Two glass floats hang side by side on each face of a lander's frame. This part carries the neighbouring corners of both. Datum: the axis of the upright between them, level with the floats' centres; x right, y up.

- Frame: upright on x = 0 and rail on y = 273 mm, both titanium tubes 32 mm outside, with their fronts flush.
- Floats: centres at x = ±267 mm. Their flanges lie flat on this part. Keep out of a 250 mm radius round each centre.
- Flange screws, M8: (±28.0, 151.3) and (±115.7, 239.0) hang the floats from the front. Those at (±71.8, 195.2) are already closed with nuts, 15 mm across corners.

Each float corner loads it with 100 N. The welded frame can be some millimetres out. Seawater, 6000 m. We use 48 a year, the same piece at top and bottom.

The screws lie on two lines at 45° that meet at the upright. One V-shaped plate therefore serves both floats and ties upright to rail.

- **Arms:** 30 mm wide, centred on the screw lines. Their inner edge runs 261 mm from each float's centre, clear of the 250 mm limit. The ends lap 4 mm past the rail's axis, so the plate lies on the fronts of both tubes for welding.
- **Thickness:** 8 mm. The load is small, and the thread decides: an M8 screw gets one diameter of engagement, with no loose nut behind the frame.
- **Holes:** four M8 threads hang the floats. Two 18 mm holes let the closing nuts sink in, so the flange lies flat.

Its outline is laser-cut from grade 2 titanium to match the frame. The nut holes are cut, and the threads drilled and tapped, after welding, through one template for each float, so the frame's error reaches neither nuts nor screws. Nut holes cut beforehand would leave the nuts only 1.5 mm each way, and the frame can be further out than that. The outline is ground back 0.3 mm for the hands that fit the floats.

The part in build123d (millimetres):

```python
"""Middle tab. z = 0 is its back, on the fronts of the tubes, 16 in front of the upright's axis."""

import math
from collections import namedtuple
from build123d import *

UP_Z = 1455
TOP_Z = 2001
THICK = 8
EDGE_BREAK, WINDOW_RIM = 0.3, 150  # plates over 300 long have their outline, and windows longer round than this, ground back; shorter plates are tumbled
TAB_W, TAB_LAP = 30, 4
FLOAT_X = 267
FLOAT_BOLT_R, FLOAT_BOLT_PITCH = 276, 62
NUT_HOLE = 18
PITCH = {2: 0.4, 3: 0.5, 4: 0.7, 5: 0.8, 6: 1, 8: 1.25, 10: 1.5, 12: 1.75, 16: 2}
DOWN = (0, 0, -1)
ON_FLOOR = (Align.CENTER, Align.CENTER, Align.MIN)


def turned(point, angle):
    return Vector(*point).rotate(Axis.Z, angle).X, Vector(*point).rotate(Axis.Z, angle).Y


Bore = namedtuple("Bore", "at along d depth tap tap_depth reamed countersink", defaults=(0, 0, False, 0))


def tapped(at, along, size, thread, through=False):
    return Bore(at, along, round(size - PITCH[size], 1), thread if through else thread + 4 * PITCH[size], size, thread)


def drill(bores):
    """Cuts these holes in the part that is being built."""
    for bore in bores:
        with Locations(Plane(bore.at, z_dir=bore.along)):
            Cylinder(bore.d / 2, bore.depth, align=ON_FLOOR, mode=Mode.SUBTRACT)
            if bore.tap:
                Cylinder(bore.tap / 2, bore.tap_depth, align=ON_FLOOR, mode=Mode.SUBTRACT)
            if bore.countersink:
                Cone(bore.countersink / 2, 0, bore.countersink / 2, align=ON_FLOOR, mode=Mode.SUBTRACT)


def holes(places, d):
    """Cuts round holes in the sketch that is being built."""
    with Locations(*places):
        Circle(d / 2, mode=Mode.SUBTRACT)


def rims(plate):
    """The edges of a flat plate that a hand or a lead meets: its outline and windows, on both faces."""
    return [edge for face in plate.faces().filter_by(Axis.Z) for wire in face.wires() if wire.length > WINDOW_RIM for edge in wire.edges()]


BAY_H = TOP_Z - UP_Z
CORNER_BOLTS = [turned((FLOAT_BOLT_R, k * FLOAT_BOLT_PITCH), 45) for k in (-1, 0, 1)]
FLOAT_BOLTS = [turned(bolt, 90 * k) for k in range(4) for bolt in CORNER_BOLTS]
TAB_NEAR, TAB_FAR = ((FLOAT_BOLT_R + s * TAB_W / 2) * math.sqrt(2) for s in (-1, 1))
TAB_TOP = BAY_H / 2 + TAB_LAP
CLOSING_BOLTS = FLOAT_BOLTS[1::3]  # the middle screw of each corner shuts the shell on the bench; the others hang it on the frame
MIDDLE_TAB_BORES = [tapped((s * (FLOAT_X - x), y, THICK), DOWN, 8, THICK, True) for s in (-1, 1) for x, y in CORNER_BOLTS[::2]]

inner, outer = FLOAT_X - TAB_FAR + TAB_TOP, FLOAT_X - TAB_NEAR + TAB_TOP
with BuildPart() as part:
    with BuildSketch():
        Polygon((0, TAB_NEAR - FLOAT_X), (outer, TAB_TOP), (inner, TAB_TOP), (0, TAB_FAR - FLOAT_X), (-inner, TAB_TOP), (-outer, TAB_TOP), align=None)
        holes([(s * (FLOAT_X - x), y) for s in (-1, 1) for x, y in CLOSING_BOLTS[:1]], NUT_HOLE)
    extrude(amount=THICK)
    chamfer(rims(part), EDGE_BREAK)
    drill(MIDDLE_TAB_BORES)

result = part.part
```
